Stations run along the axis from the front bearing's rear face, positive to the rear.

- Carries a motor's rotor and drives a belt pulley at up to 4,500 rpm and 360 N m.
- Belt pull 5.4 kN at -201, across the axis.
- Pulley: seat 60 m6 from -211 to -71, open keyway 18 wide, 7 deep, 120 long. End plate on three M6 on a 50 mm circle and two 5 mm pins on a 36 mm circle.
- Flinger collar: bore 68, from -50 to -44, shrunk on.
- Lock nut M70 x 1.5: -44 to -35.
- Bearings: bore 70, -35 to 0; bore 55, 396 to 417.
- Rotor core: bore 80, 33 to 343, shrunk on, with a key 22 by 14 by 300 sunk 9 deep.
- Sensor ring: bore 45, 438 to 448, shrunk on.
- The rotor's air gap is 0.6 and must stay even.

The belt pulls from one side while the shaft turns, so each turn bends the steel both ways, and fatigue and stiffness matter more than torque. C45 bar, turned from both ends and ground between centres, gives both and keeps every seat on one axis. The centre holes stay in for regrinding.

The diameters rise to 88 between front bearing and core, so that both have a shoulder, then fall step by step to the rear. Every part slides over smaller seats to its own.

At the pulley's shoulder the bending is 5,400 × 130 / 21,200 = 33 MPa, low enough for a sharp corner. Taken as 80 mm throughout, the shaft bows about 0.03 mm between the bearings, a twentieth of the gap.

The seat for the collar is 68.05, just under the nut's thread, so the nut passes over it. A relief 3 wide and 67.7 across ends the thread before the bearing seat. The core's seat is 80.07 for its shrink fit, and its keyway is closed at both ends.

The model, in FreeCAD:

```python
"""Shaft."""

import math
import FreeCAD as App
import Part
from FreeCAD import Vector

CHAMFER = 0.5
PITCH = {3: 0.5, 4: 0.7, 5: 0.8, 6: 1, 8: 1.25, 10: 1.5, 12: 1.75}
FLANGE, END_PLATE = 28, 5
CORE_LENGTH = 310
CORE_START = FLANGE + END_PLATE
CORE_END = CORE_START + CORE_LENGTH
REAR_JOINT = CORE_END + END_PLATE
CORE_KEY_W = 22
CORE_KEY_LENGTH = 300
CORE_KEY_DEPTH = 9
CORE_KEY_FIT = 0.04
NOSE = -66
SHAFT_END_D, SHAFT_END_LENGTH = 60.02, 140  # 60 m6 x 140, IEC 60072
PULLEY_SHOULDER = NOSE - 5  # a flush pulley turns 5 clear of the motor housing's front face, at NOSE
SHAFT_TIP = PULLEY_SHOULDER - SHAFT_END_LENGTH
KEYWAY_W = 18
KEYWAY_DEPTH = 7
KEYWAY_LENGTH = 120
TIP_THREAD_R, TIP_THREAD_DEPTH, TIP_PIN_R, TIP_PIN_D, TIP_PIN_DEPTH = 25, 12, 18, 5, 10
CENTRE_HOLE_D = 8.5
FRONT_BEARING, REAR_BEARING = (70, 150, 35), (55, 100, 21)  # 6314 and 6211
FRONT_SEAT = -FRONT_BEARING[2]
REAR_SEAT = 396
CORE_FIT, COLLAR_FIT, RING_FIT = 0.07, 0.05, 0.05  # shrink fits
BEARING_FIT = 0.02
COLLAR_BORE = 68
NUT_WIDTH = 9
NUT_FACE = FRONT_SEAT - NUT_WIDTH
RELIEF_D, RELIEF_START, RELIEF_WIDTH = 67.7, -36, 3
SHOULDER_D, CORE_BORE, REAR_SHOULDER_D, TAIL_D = 88, 80, 66, 50
SENSOR_PAD = 88
RING_BORE = 45
RING_WIDTH = 10
SENSOR_FACE = REAR_JOINT + SENSOR_PAD
RING_SEAT = SENSOR_FACE + 2
SHAFT_TAIL = RING_SEAT + RING_WIDTH + 1


def polar(radius, angle):
    return radius * math.cos(math.radians(angle)), radius * math.sin(math.radians(angle))


TIP_THREADS = [polar(TIP_THREAD_R, a) for a in (30, 150, 270)]
TIP_PINS = [(-TIP_PIN_R, 0), (TIP_PIN_R, 0)]


def forward(z):
    """The placement at that station which faces the shaft end."""
    return App.Placement(Vector(0, 0, z), App.Rotation(Vector(0, 1, 0), 180))


def revolved(points):
    """Half a section through (radius, station), revolved about Z."""
    corners = [Vector(r, 0, z) for r, z in points]
    face = Part.Face(Part.makePolygon(corners + corners[:1]))
    return face.revolve(Vector(0, 0, 0), Vector(0, 0, 1), 360)


def drilled_hole(d, depth):
    """A blind hole down from z = 0 with the drill's point."""
    return revolved([(0, 0), (d / 2, 0), (d / 2, -depth), (0, -depth - 0.18 * d)])


def tapped_hole(d, depth):
    """A blind thread down from z = 0; the tap drill goes two pitches deeper."""
    drill = drilled_hole(d - PITCH[d], depth + 2 * PITCH[d])
    thread = Part.makeCylinder(d / 2, depth, Vector(0, 0, -depth))
    return drill.fuse(thread).removeSplitter()


def countersink(d):
    """The chamfer at the mouth of a hole of that size, down from z = 0."""
    return revolved([(0, 1), (d / 2 + CHAMFER + 1, 1), (0, -d / 2 - CHAMFER)])


def keyway(length, width, height, floor, z):
    """A round-ended slot along Z, centred on that station, up from y = floor."""
    r = width / 2
    low, high = z - length / 2 + r, z + length / 2 - r
    a, b = Vector(-r, floor, low), Vector(-r, floor, high)
    c, d = Vector(r, floor, high), Vector(r, floor, low)
    wire = Part.Wire([
        Part.LineSegment(a, b).toShape(),
        Part.Arc(b, Vector(0, floor, high + r), c).toShape(),
        Part.LineSegment(c, d).toShape(),
        Part.Arc(d, Vector(0, floor, low - r), a).toShape(),
    ])
    return Part.Face(wire).extrude(Vector(0, height, 0))


SHAFT_STEPS = [
    (SHAFT_END_D, PULLEY_SHOULDER),
    (COLLAR_BORE + COLLAR_FIT, NUT_FACE),  # the long shoulder, against which the pulley stops
    (FRONT_BEARING[0], RELIEF_START),  # M70 x 1.5
    (FRONT_BEARING[0] + BEARING_FIT, 0),
    (SHOULDER_D, CORE_START),
    (CORE_BORE + CORE_FIT, CORE_END + 5),
    (REAR_SHOULDER_D, REAR_SEAT),
    (REAR_BEARING[0] + BEARING_FIT, REAR_SEAT + REAR_BEARING[2] + 1),
    (TAIL_D, RING_SEAT),
    (RING_BORE + RING_FIT, SHAFT_TAIL),
]


def shaft_profile():
    """(radius, station) from tip to tail, with a lead-in on every step."""
    points, start, before = [], SHAFT_TIP, 0
    for (d, end), (after, _) in zip(SHAFT_STEPS, [*SHAFT_STEPS[1:], (0, 0)]):
        points += [(d / 2 - 1, start)] if d - before > 3 else []
        points += [(d / 2, start + 1 if d > before else start)]
        points += [(d / 2, end - 1), (d / 2 - 1, end)] if d - after > 1 else [(d / 2, end)]
        start, before = end, d
    return points


part = revolved([(0, SHAFT_TIP), *shaft_profile(), (0, SHAFT_TAIL)])
part = part.cut(revolved([(RELIEF_D / 2, RELIEF_START), (SHOULDER_D / 2, RELIEF_START), (SHOULDER_D / 2, RELIEF_START + RELIEF_WIDTH), (RELIEF_D / 2, RELIEF_START + RELIEF_WIDTH)]))

# Open keyway for the pulley, closed one for the core
part = part.cut(keyway(2 * KEYWAY_LENGTH, KEYWAY_W, 2 * KEYWAY_DEPTH, SHAFT_END_D / 2 - KEYWAY_DEPTH, SHAFT_TIP))
part = part.cut(keyway(CORE_KEY_LENGTH, CORE_KEY_W - CORE_KEY_FIT, 2 * CORE_KEY_DEPTH, CORE_BORE / 2 - CORE_KEY_DEPTH, CORE_START + CORE_LENGTH / 2))

# Centre holes, threads for the pulley's end plate, and its two pin holes
centre_depth = CENTRE_HOLE_D / 2 * math.sqrt(3)
part = part.cut(Part.makeCone(CENTRE_HOLE_D / 2, 0, centre_depth, Vector(0, 0, SHAFT_TIP)))
part = part.cut(Part.makeCone(0, CENTRE_HOLE_D / 2, centre_depth, Vector(0, 0, SHAFT_TAIL - centre_depth)))
for places, tools in (
    (TIP_THREADS, [tapped_hole(6, TIP_THREAD_DEPTH), countersink(6)]),
    (TIP_PINS, [drilled_hole(TIP_PIN_D, TIP_PIN_DEPTH), countersink(TIP_PIN_D)]),
):
    for x, y in places:
        place = forward(SHAFT_TIP) * App.Placement(Vector(x, y, 0), App.Rotation())
        for tool in tools:
            part = part.cut(tool.transformed(place.toMatrix()))

result = part
Part.show(result)
```
